- Takes the end of a draw wire that measures the fork height of a pallet stacker.
- The wire hangs straight down from its encoder on the frame. It must stay upright over 700 mm of travel, or the reading drifts.
- The wire's line runs 45 mm outside the flat outer face of a fork's upright steel rib, and 14 mm behind the rib's edge nearest the bulkhead.
- The wire ends in a hook-in eye that needs a hole of 6 to 7 mm.
- Pull: less than 20 N, always upward.
- Fitters may brush against it when the carriage is out.
- One per truck, 200 a year.

The job is to put a hole exactly under the encoder's outlet and keep it there. A flat tab lying level does that: 55 mm long, 24 wide and 6 thick, with one end made to weld to the rib.

The 6.6 mm hole is 45 mm from the welded end, on the wire's line. Nearly 7 mm of metal lies beyond it, and the two outer corners are rounded to 8 mm for the fitters' hands. With 12 mm to each side of the wire's line, the tab stays 2 mm inside the rib's edge, so the whole end has metal to weld to.

Twenty newtons at 45 mm bend it with only 6 MPa. The thickness is there for the weld and for knocks. S235, laser cut, is enough.

The part in CadQuery (millimetres):

```python
"""Wire tab."""

import cadquery as cq

TAB_T = 6
FORK_X = 195
FORK = (1150, 180, 55)
WIRE_BOX_AT = (-330, 1110)


def make_wire_tab():
    """The draw wire's eye hooks into it. The origin is the hole's centre, on the wire's line, in the tab's upper face; x runs toward the rib."""
    reach = -WIRE_BOX_AT[0] - FORK_X - FORK[1] / 2
    return (
        cq.Workplane("XY")
        .polyline([(reach, -12), (reach, 12), (-10, 12), (-10, -12)])
        .close()
        .extrude(-TAB_T)
        .edges("|Z")
        .edges("<X")
        .fillet(8)
        .faces(">Z")
        .workplane(origin=(0, 0, 0))
        .hole(6.6)
    )


result = make_wire_tab()
```
